A motor's 24-pin receptacle must be fixed to the machine frame, facing along the frame's surface. Its barrel, 38.1 mm across, points forwards. Its 44.5 mm square flange lies behind the support, with four M3.5 screws on a 34.9 mm square. The frame has two M5 threads 44 mm apart, 22 mm behind the support's front face and to either side of the barrel's axis, which may stand 30 to 40 mm off the frame. Behind the flange an endbell 38.1 mm across needs room, and so do the M5 heads. The plug is pushed on with up to 100 N. The flange must make electrical contact with the support. Indoor use; 3,000 a year.

One right-angle bend joins the two faces, so I cut the part from 2.28 mm mild steel and bend it once. No weld or second piece is needed.

The face is 61.5 × 57.2 mm, with a 40 mm hole for the barrel and four 3.8 mm holes. The leg is 32 mm long, with two 5.5 mm holes. Its outer face is 34.5 mm from the barrel's axis, which leaves 13 mm between leg and endbell for the M5 heads.

The 100 N push acts 33.4 mm from the middle of the leg's sheet. The weakest line runs through the two M5 holes, where 46.2 mm of width remains: 3,340 / 40 = 83 MPa, about a third of yield.

The inside bend radius equals the thickness, and the free corners are rounded to 3 mm. Powder coating protects the steel, masked behind the flange so that metal meets metal.

The part in OpenSCAD (millimetres):

```openscad
// Bracket.

$fn = 96;

BRACKET_T = 2.28;
BRACKET_BEND_R = 2.28;
BRACKET_LEFT = 27;
BRACKET_RIGHT = 34.5;
BRACKET_H = 57.2;
BRACKET_LEG = 32;
BRACKET_R = 3;
BARREL_HOLE = 40;
RECEPTACLE_HOLE = 3.8;
LEG_HOLE = 5.5;         // for the machine's M5 screws
LEG_HOLE_PITCH = 44;
LEG_HOLE_BACK = 22;
RECEPTACLE_SQUARE = 34.9;

t = BRACKET_T;
r = BRACKET_BEND_R;
eps = 0.1;

function arc(centre, radius, from, to, steps = 24) =
    [for (i = [0:steps])
        let (a = from + (to - from) * i / steps)
        centre + radius * [cos(a), sin(a)]];

// The bent profile, x across and z up.
module profile() {
    bend = [BRACKET_RIGHT - t - r, -t - r];
    polygon(concat(
        [[-BRACKET_LEFT, 0]],
        arc(bend, r + t, 90, 0),
        [[BRACKET_RIGHT, -BRACKET_LEG], [BRACKET_RIGHT - t, -BRACKET_LEG]],
        arc(bend, r, 0, 90),
        [[-BRACKET_LEFT, -t]]
    ));
}

module rounded_rectangle(size) {
    offset(r = BRACKET_R) offset(delta = -BRACKET_R) square(size);
}

// The plate from above, its rounded corners at the left end.
module plate_outline() {
    translate([-BRACKET_LEFT, -BRACKET_H / 2])
        rounded_rectangle([BRACKET_LEFT + BRACKET_RIGHT + 2 * BRACKET_R, BRACKET_H]);
}

// The leg from the side, its rounded corners at the foot.
module leg_outline() {
    translate([-BRACKET_H / 2, -BRACKET_LEG])
        rounded_rectangle([BRACKET_H, BRACKET_LEG + 2 * BRACKET_R]);
}

module blank() {
    intersection() {
        rotate([90, 0, 0])
            linear_extrude(BRACKET_H + 2 * eps, center = true) profile();
        translate([0, 0, -BRACKET_LEG - eps])
            linear_extrude(BRACKET_LEG + 2 * eps) plate_outline();
        translate([-BRACKET_LEFT - eps, 0, 0])
            rotate([90, 0, 90])
                linear_extrude(BRACKET_LEFT + BRACKET_RIGHT + 2 * eps) leg_outline();
    }
}

module plate_hole(d) {
    translate([0, 0, -t - eps]) cylinder(d = d, h = t + 2 * eps);
}

difference() {
    blank();
    plate_hole(BARREL_HOLE);
    for (x = [-1, 1], y = [-1, 1])
        translate([x, y] * RECEPTACLE_SQUARE / 2) plate_hole(RECEPTACLE_HOLE);
    for (y = [-1, 1])
        translate([BRACKET_RIGHT, y * LEG_HOLE_PITCH / 2, -LEG_HOLE_BACK])
            rotate([0, 90, 0]) cylinder(d = LEG_HOLE, h = 3 * t, center = true);
}
```
